This part closes the top of the slot through which a robot's laser scanner looks out, and finishes the body's edge above it. Take the robot's upright axis as datum, y to the rear, heights from the floor.

- Above: a round steel deck, 232 mm in radius, underside at 347.5, with M4 threads at (±115, -165) and (±212, -30). They are reached only from below.
- Nothing may hang lower than 339.5, where the beam's room begins.
- Outside: it continues a cone of 239.9 mm radius at 339.5 and 238 at 356. The next panel starts at 356.3.
- Behind: the rear base shell starts at y = 0.3, and its slot ends at y = 57.
- Inside: a wedge-shaped wall rises to 339.2. Its faces run from (±35, -150) outward and back at 46 degrees to the x axis. Posts and cables stand behind it, and its top edge should be covered.

It carries only its own weight and knocks from luggage. Guests see it at close range, and 1,500 are needed a year.

What is asked for is a ceiling and a rim in one piece. I mould it in ABS, pulled straight up and down. The ceiling is 3 mm thick with its underside at 339.5. The rim rises from it to 355.7, tapering from 3.8 to 2.0 mm, and stays almost 4 mm clear of the steel deck's edge. The lower outer edge, which frames the slot, is rounded to 3.5 mm.

The ceiling's two tails run on inside the rear shell to about y = 60, so the slot stays closed past the seam. A wedge-shaped opening lets posts and cables through. It is cut smaller than the wall below, so the ceiling covers the wall's top.

The four screws enter from below into wells, which hide their heads above the beam's room. A ring this wide shrinks by an amount that varies from shot to shot, so the holes are 5 mm for M4 screws.

The model, in build123d:

```python
"""Collar."""

import math
from build123d import *

WALL = 3  # moulded shells
SEAM = 0.3  # each shell stands this far back from a joint line
DRAFT = math.tan(math.radians(1))
SHEET = 2.5  # decks and frames: steel in the base and aluminium higher up, which keeps the centre of mass low
CLEAR = {3: 3.4, 4: 4.5, 5: 5.5, 6: 6.6, 8: 9}  # clearance holes, ISO 273 medium
BASE_R, FOOT_R = 250, 238
CREASE_Z = 253
FOOT_Z = 356
SLOT_Z = (307, 339.5)
SLOT_EDGE_R = 3.5
WEDGE_NOSE, WEDGE_END = (35, -150), (335, 163)  # the slot's back wall, in the scanner's blind sector
MID_Z = 202.5
MID_TOP = MID_Z + SHEET
LONG_POST, SHORT_POST = 90, 50
SCAN_Z = MID_TOP + LONG_POST
SCAN_TOP = SCAN_Z + SHEET
DECK_Z, DECK_R = SCAN_TOP + SHORT_POST, 232
COLLAR_SCREWS = [(-115, -165), (115, -165), (-212, -30), (212, -30)]
COLLAR_HOLE = 5  # wide enough for the scatter of the moulding's shrinkage


def slab(x=(-400, 400), y=(-400, 400), z=(0, 1100)):
    return Solid.make_box(x[1] - x[0], y[1] - y[0], z[1] - z[0], Plane((x[0], y[0], z[0])))


def outline(points):
    """A flat face through corners (x, y), or (x, y, radius) where they are rounded."""
    corners, edges, ends = [Vector(*p[:2]) for p in points], [], []
    for k, (point, at) in enumerate(zip(points, corners)):
        if len(point) < 3:
            ends.append((at, at))
            continue
        back, on = (corners[k - 1] - at).normalized(), (corners[(k + 1) % len(corners)] - at).normalized()
        half = math.radians(back.get_angle(on)) / 2
        ends.append((at + back * (point[2] / math.tan(half)), at + on * (point[2] / math.tan(half))))
        edges.append(Edge.make_three_point_arc(ends[-1][0], at + (back + on).normalized() * (point[2] / math.sin(half) - point[2]), ends[-1][1]))
    edges += [Edge.make_line(a[1], b[0]) for a, b in zip(ends, ends[1:] + ends[:1]) if (a[1] - b[0]).length > 1e-6]
    face = Face(Wire(edges))
    return face if face.normal_at().Z > 0 else -face


def mirrored(half):
    """A whole outline from its right half."""
    return half + [(-p[0], *p[1:]) for p in half[::-1]]


def along_z(face, start, end):
    return Solid.extrude(Plane.XY.offset(start) * face, (0, 0, end - start))


def rod(at, way, d, length):
    return Solid.make_cylinder(d / 2, length, Plane(at, z_dir=way))


def boss(at, way, d, length=60):
    """A drafted boss whose free end lies at the point, growing along way into its wall."""
    return Solid.make_cone(d / 2, d / 2 + length * DRAFT, length, Plane(at, z_dir=way))


def turned(profile):
    """A half section (r, z) turned about z."""
    return Solid.revolve(Plane.XZ * outline(profile), 360, Axis.Z)


def holes(points, d, z=(-10, 20)):
    return [rod((*p[:2], z[0]), (0, 0, 1), d, z[1] - z[0]) for p in points]


def well_boss(at, way, thread):
    return boss(at, way, 2 * thread + 5)


def well_bore(at, way, thread):
    """The counterbore and hole of a well, whose screw bears one wall below the deck."""
    return [boss(Vector(at) + Vector(way) * WALL, way, 2 * thread + 0.6), rod(Vector(at) - Vector(way), way, CLEAR[thread], WALL + 2)]


def drum_radius(z):
    """The radius of the outer cone at height z."""
    return FOOT_R + (FOOT_Z - z) * (BASE_R - FOOT_R) / (FOOT_Z - CREASE_Z)


def wedge(inset):
    nose, end = (WEDGE_NOSE[0] - 0.42 * inset, WEDGE_NOSE[1] + inset, 20 - inset), (WEDGE_END[0], WEDGE_END[1] + 1.44 * inset)
    return outline(mirrored([nose, end, (end[0], 300)]))


COLLAR_WELLS = [((x, y, DECK_Z), (0, 0, -1), 4) for x, y in COLLAR_SCREWS]

under, top = SLOT_Z[1], FOOT_Z - SEAM
with BuildPart() as collar:
    add(turned([(0, under), (drum_radius(under), under, SLOT_EDGE_R), (drum_radius(top), top), (0, top)]) & slab(y=(-400, -SEAM)))
    add(boss((0, 0, under + WALL), (0, 0, 1), 2 * DECK_R + 7.6).cut(*[well_boss(*w) for w in COLLAR_WELLS]), mode=Mode.SUBTRACT)
    add(rod((0, 0, under), (0, 0, 1), 2 * DECK_R + 7, WALL) & slab(y=(-10, 400)))
    add(along_z(wedge(6), 300, 400), mode=Mode.SUBTRACT)
    add([b for w in COLLAR_WELLS for b in well_bore(*w)] + holes(COLLAR_SCREWS, COLLAR_HOLE, (under, top)), mode=Mode.SUBTRACT)

result = collar.part
```
